An M12 steel spindle moves a plate that racks a circuit breaker in and out. Your part is the nut between them. Heights are from the cradle's floor plate, whose top is at z = 3; x is from the spindle's axis, at z = 22.

The moving plate lies from z = 3 to 6. It has an opening 16.4 wide and 20.2 long under the spindle, and M5 studs at x = ±17, level with the opening's middle. A steel bar, welded to the plate, stands just ahead of that opening, from z = 6 up to 39, 35 wide at the top and 110 below z = 18; the spindle passes through it in a 13 mm hole.

Racking in, the nut pushes the bar forward with 3.5 kN. Racking out, it pushes the plate rearward with as much. In a short circuit the bar strikes back at the nut with 36 kN. It must not run back by itself.

Room: x = ±19 above z = 19, ±27 below, and z = 45 at most. Greased; 2,000 a year.

Each direction gets its own face. Forward, the nut's flat front pushes the bar. They meet on about 537 mm² after the bar's 13 mm hole, so the 36 kN shock bears with 67 MPa. Rearward, a tenon 16 wide and 20 long stands in the plate's opening. It enters 2.5 mm deep and stays 0.5 mm clear of the floor: 3,500/(16 x 2.5) = 88 MPa. Both suit bronze CuSn12, which also runs well on a greased steel thread.

The body is 20 mm long. That gives 11 turns of M12 with 376 mm² of flank: 9 MPa when racking and 96 MPa in the shock. The 1.75 mm pitch climbs at only 3°, so the nut holds by friction.

Ears 6 mm high spread to x = ±22.5, low enough to pass under the parts above. Their 5.5 mm holes fit loosely on the studs, so the studs only hold the nut down and the tenon takes the thrust. It is milled from bar, drilled and tapped; the same stepped section runs right through.

The model, in CadQuery:

```python
"""Spindle nut."""

import cadquery as cq

SIDES = (-1, 1)
BASE_T = 3
PANEL_Z = 22
SPINDLE_D = 12
PLATE_TOP = BASE_T + 3
NUT_BODY = 20
NUT_TENON = 16
NUT_EAR_Z = PLATE_TOP + 6
NUT_STUD_X = 17


def make_spindle_nut():
    """Its tenon stands in the travelling plate and pushes it back; its face draws the thrust bar forward."""
    half = [(NUT_TENON / 2, BASE_T + 0.5), (NUT_TENON / 2, PLATE_TOP), (22.5, PLATE_TOP), (22.5, NUT_EAR_Z), (NUT_BODY / 2, NUT_EAR_Z), (NUT_BODY / 2, 32)]
    body = (
        cq.Workplane("XZ")
        .polyline(half + [(-x, z) for x, z in half[::-1]])
        .close()
        .extrude(NUT_BODY / 2, both=True)
    )
    spindle_bore = (
        cq.Workplane("XZ")
        .center(0, PANEL_Z)
        .circle(SPINDLE_D / 2)
        .extrude(NUT_BODY / 2, both=True)
    )
    stud_holes = (
        cq.Workplane("XY", origin=(0, 0, PLATE_TOP))
        .pushPoints([(s * NUT_STUD_X, 0) for s in SIDES])
        .circle(5.5 / 2)
        .extrude(NUT_EAR_Z - PLATE_TOP)
    )
    return body.cut(spindle_bore).cut(stud_holes)


result = make_spindle_nut()
```
